Wanted: a two-bladed propeller for a toy quadcopter, turning anticlockwise seen from above. It must lift 0.44 N at 5,500 rpm for no more than 6 mN m.

Datum is the top face of the upper shaft bush, on the rotor axis. The steel shaft, 1.96 mm across, stands 6.3 mm above it. A 1.25 mm hole crosses the shaft at 3.8 mm. At rest the propeller lies on the bush.

Blades may sweep a radius of 70 mm, from 5 mm upward; guard spokes stand outside that and a motor cover lies below. Now and then a blade will strike a guard or a curtain, and it should bend rather than break or cut. Owners replace propellers themselves, so it must come off with a small screwdriver. Two of the craft's four rotors turn clockwise; their propeller is the mirror image of this one, in the same white, and fits the same shaft and screw. The yearly need is 400,000.

Power for a given lift falls with diameter, so the blades use most of the room: 135 mm across, in a 140 mm circle.

Polypropylene bends on a strike and springs back. It is moulded in one piece. The blade edges are 0.75 mm thick, blunt enough for the melt to fill and kinder to fingers.

Each blade is widest near the root, about 20 mm of chord at 21° of pitch, and narrows to about 10 mm at 15° near the tip. The high edge leads. Thickness falls from 1.1 to 0.8 mm on the way out.

The hub is tall, 13.1 mm, and lifts the blades clear of the motor cover. Its 2 mm bore is blind at 6.3 mm, so when the shaft reaches the floor the cross holes are at one height. One 1.2 mm screw through hub and shaft both holds and drives. At 6 mN m it sees about 6 / 2 = 3 N at each side of the shaft.

Without a mark, an owner could easily take this propeller for the clockwise one. On a clockwise rotor it would push down and tip the craft over at take-off. So each blade has a raised letter B on top, 3 mm high and 0.2 mm proud, 18 mm from the axis. The clockwise propeller's designer is asked for an A of the same size and in the same place; the motors that drive the two have the same letters. The upper shell's designer is asked for these letters on top of the arms, also 3 mm high and 0.2 mm proud, B at the anticlockwise rotors and A at the clockwise ones, to show the owner where each propeller goes.

The part in CadQuery (millimetres):

```python
"""Anticlockwise propeller.

z runs up the rotor axis and counts from 15.7 mm below the top face of the upper shaft bush.
"""

import math
import cadquery as cq

DRAFT = 0.6
LEAD_IN = 0.3
BUSH_PROUD = 0.2
TOWER_TOP = 15.5
SHAFT_WIRE_D = 2
SHAFT_TOP = 22
PROP_SCREW_Z = 19.5
PROP_SCREW_SEAT = 2
PROP_PILOT_D = 0.95
PROP_HEAD_ROOM_D = 2.5
HUB_D, HUB_BOTTOM, HUB_TOP, HUB_WEB, HUB_RECESS_D = 5.6, TOWER_TOP + BUSH_PROUD, 28.8, 1, 3.4
BLADE_EDGE = 0.75  # blunt enough for the melt to fill
BLADE_ROOT = [
    (0, 4.8, 28.5, -4.8, 28.5, 1.5, 0.3),
    (4.5, 5.3, 29, -5.8, 27, 1.4, 0.5),
    (9, 5.8, 29.2, -8.8, 24.5, 1.2, 0.8),
    (13.5, 6, 29.2, -12.5, 22.2, 1.1, 0.9),
]
BLADE_TIP = [
    (15.5, 6, 29.2, -12.5, 22.2, 1.1, 0.9),
    (64.5, 5, 28.2, -5.3, 25.5, 0.8, 0.4),
    (66.6, 4.4, 28.1, -4.5, 25.8, 0.8, 0.3),
    (67.5, 2.8, 27.8, -2.8, 26.3, 0.8, 0.1),
]
LETTER_AT, LETTER_PROUD = (18, -3), 0.2  # middle of the letter on the blade at +x
LETTER_B = [(-1, -1.5), (0.6, -1.5), (1, -1.1), (1, -0.3), (0.7, 0), (1, 0.3), (1, 1.1), (0.6, 1.5), (-1, 1.5)]


def tan(degrees):
    return math.tan(math.radians(degrees))


def pin(d, tip, root, draft=DRAFT):
    """A round pin or hole along z, d across at its tip and wider toward its root."""
    plane = cq.Plane((0, 0, tip), (0.6, 0.8, 0), (0, 0, root - tip))
    length = abs(root - tip)
    if draft:
        solid = cq.Solid.makeCone(d / 2, d / 2 + length * tan(draft), length)
    else:
        solid = cq.Solid.makeCylinder(d / 2, length)
    return solid.moved(plane.location)


CROSS_SCREW = cq.Location((0, 0, PROP_SCREW_Z), (1, 0, 0), -90)  # z looks out of the propeller screw's head


def blade_stations():
    """The three runs of sections from tip to tip: x, the edge at +y, the edge at -y, thickness, camber."""

    def station(row, way):
        r, lead_y, lead_z, trail_y, trail_z, thick, camber = row
        edges = sorted([(way * lead_y, lead_z), (way * trail_y, trail_z)], reverse=True)
        return way * r, *edges, thick, camber

    blade = BLADE_ROOT[-1:] + BLADE_TIP
    root = [station(row, -1) for row in BLADE_ROOT[:0:-1]] + [station(row, 1) for row in BLADE_ROOT]
    return [station(row, -1) for row in blade[::-1]], root, [station(row, 1) for row in blade]


def blade_section(x, a, b, thick, camber):
    """A cambered plate with blunt edges."""
    land, y, z = BLADE_EDGE / 2, (a[0] + b[0]) / 2, (a[1] + b[1]) / 2 + camber
    return (
        cq.Workplane("YZ", origin=(x, 0, 0))
        .bezier([(a[0], a[1] + land), (y, z + camber + thick - land), (b[0], b[1] + land)])
        .lineTo(b[0], b[1] - land)
        .bezier([(b[0], b[1] - land), (y, z + camber - thick + land), (a[0], a[1] - land)])
        .close()
        .val()
    )


def blade_run(stations, ruled):
    return cq.Solid.makeLoft([blade_section(*station) for station in stations], ruled)


def propeller():
    left, root, right = blade_stations()
    return (
        cq.Workplane(obj=blade_run(left, True))
        .union(blade_run(root, False))
        .union(blade_run(right, True))
        .union(pin(HUB_D - 2 * (HUB_TOP - HUB_BOTTOM) * tan(1), HUB_BOTTOM, HUB_TOP, 1))
        # blind: on its floor the cross holes are in line
        .cut(pin(SHAFT_WIRE_D, SHAFT_TOP, HUB_BOTTOM, 0))
        .cut(pin(SHAFT_WIRE_D - 0.1, HUB_BOTTOM + LEAD_IN + 0.07, HUB_BOTTOM - 0.1, 35))
        # the pilot through both walls of the hub, and the well for the screw's head
        .cut(pin(PROP_PILOT_D, -HUB_D / 2, PROP_SCREW_SEAT, 0).moved(CROSS_SCREW))
        .cut(pin(PROP_HEAD_ROOM_D, PROP_SCREW_SEAT, HUB_D, 1).moved(CROSS_SCREW))
        .cut(pin(HUB_RECESS_D, SHAFT_TOP + HUB_WEB, HUB_TOP + 2))
    )


def raised_letter():
    """The B on top of the blade at +x: a piece of the blade, lifted so far that it stands proud."""
    blade = cq.Workplane(obj=blade_run(blade_stations()[2], True))
    return (
        cq.Workplane("XY", origin=(*LETTER_AT, HUB_BOTTOM))
        .polyline(LETTER_B)
        .close()
        .pushPoints([(0, -0.625), (0, 0.625)])
        .rect(1, 0.75)
        .extrude(HUB_TOP - HUB_BOTTOM)
        .intersect(blade.translate((0, 0, LETTER_PROUD)))
    )


def make_anticlockwise_propeller():
    letter = raised_letter()
    # one on each blade, for balance
    return propeller().union(letter).union(letter.rotate((0, 0, 0), (0, 0, 1), 180))


result = make_anticlockwise_propeller()
```
